Inside a robot's forearm, two small panel-mounted connectors must be held so that the wrist motor's leads can be unplugged by hand, and those leads need a place to be tied. With the datum on the axis of a nearby motor, whose round end of 43.2 mm diameter pokes through the plate's plane, two posts with M5 threads stand at (±38, −24) mm and a cover-screw boss, 11 mm across, at (−61, −36.5) mm. The connectors' bodies are 9.9 × 6.9 and 15.9 × 6.9 mm, they snap into sheet by ears at both ends and a catch at one side, they belong on the negative side, the leads arrive near (10, −28), and 600 plates are needed a year.

This is a flat shelf on two posts, so it is laser cut from 2 mm S235, tumbled to take off edges that would hurt the leads, and zinc plated.

The plate passes below the motor's end as a strip 9 mm wide. Its upper edge is 24 mm from the motor's axis, 2.4 mm clear of the 21.6 mm radius. The strip joins the two post holes of 5.5 mm and is also what the cable tie goes round, just where the leads arrive.

On the left the plate widens for the connectors, at (−56, −10) and (−39, −6). About 8 mm of steel remain between their windows. Each window is the body plus 0.3 mm, with notches for the ears and the catch; these notches must be checked against the connector's data sheet before cutting. The different lengths prevent a mix-up. The lower left corner is cut off at a slant and clears the screw boss by about 6 mm.

The model, in FreeCAD:

```python
"""Fork plug plate."""

import FreeCAD as App
import Part
from FreeCAD import Vector

CLEAR = {3: 3.4, 4: 4.5, 5: 5.5, 6: 6.6, 8: 9, 10: 11, 12: 13.5}
PLUGS = {"Mega-Fit 2x3": (18.4, 13, 11), "Mini-Fit 2x3": (13.8, 9.6, 9),  # row, across, depth
         "Micro-Fit 2x3": (9.9, 6.9, 6), "Micro-Fit 2x4": (12.9, 6.9, 6), "Micro-Fit 2x5": (15.9, 6.9, 6)}
PANEL_CUTOUTS = {"Micro-Fit": ((1.85, 4.1), (4.1, 1.6)),  # Molex 43020 with mounting ears: depth and width of each ear's notch, width and depth of the catch's
                 "Mini-Fit": ((2.5, 5.4), (4, 1.8))}  # Molex 5559 with mounting ears
PLUG_PLATE_T = 2
J5_POSTS = [(-38, -24), (38, -24)]
FORK_PLUGS = {"J6 power": ("Micro-Fit 2x3", (-56, -10)), "J6 encoder": ("Micro-Fit 2x5", (-39, -6))}


def outline(points):
    """A plate through points; the third number rounds that corner."""
    corners = [Vector(u, v, 0) for u, v, radius in points]
    plate = Part.Face(Part.makePolygon(corners + corners[:1])).extrude(Vector(0, 0, PLUG_PLATE_T))
    for u, v, radius in points:
        middle = Vector(u, v, PLUG_PLATE_T / 2)
        plate = plate.makeFillet(radius, [e for e in plate.Edges if e.CenterOfMass.distanceToPoint(middle) < 0.001])
    return plate


FORK_PLUG_PLATE_OUTLINE = [(-65, 8, 4), (-65, -20, 4), (-46, -33, 4), (45, -33, 4), (45, -18, 4), (28, -18, 4), (18, -24, 4), (-18, -24, 4), (-30, -16, 4), (-30, 8, 4)]


def plug_window(plug):
    """The panel cut-out of a plug housing: its two ears spring through notches at the ends of the row and grip the sheet from both sides."""
    row, across = (size + 0.3 for size in PLUGS[plug][:2])
    ear, catch = PANEL_CUTOUTS[plug.split()[0]]
    housing = Part.makeBox(across, row, PLUG_PLATE_T, Vector(-across / 2, -row / 2, 0))
    ears = Part.makeBox(ear[1], row + 2 * ear[0], PLUG_PLATE_T, Vector(-ear[1] / 2, -row / 2 - ear[0], 0))
    notch = Part.makeBox(across / 2 + catch[1], catch[0], PLUG_PLATE_T, Vector(-across / 2 - catch[1], -catch[0] / 2, 0))
    window = housing.multiFuse([ears, notch]).removeSplitter()
    return window.makeFillet(0.25, [e for e in window.Edges if e.BoundBox.ZLength > PLUG_PLATE_T / 2])


def plug_plate(corners, plugs, posts):
    """The fixed half of each plug pair is a housing with mounting ears, and snaps into its window."""
    plate = outline(corners)
    for plug, at in plugs.values():
        plate = plate.cut(plug_window(plug).translated(Vector(*at, 0)))
    for at in posts:
        plate = plate.cut(Part.makeCylinder(CLEAR[5] / 2, PLUG_PLATE_T, Vector(*at, 0)))
    return plate


result = plug_plate(FORK_PLUG_PLATE_OUTLINE, FORK_PLUGS, J5_POSTS)
Part.show(result)
```
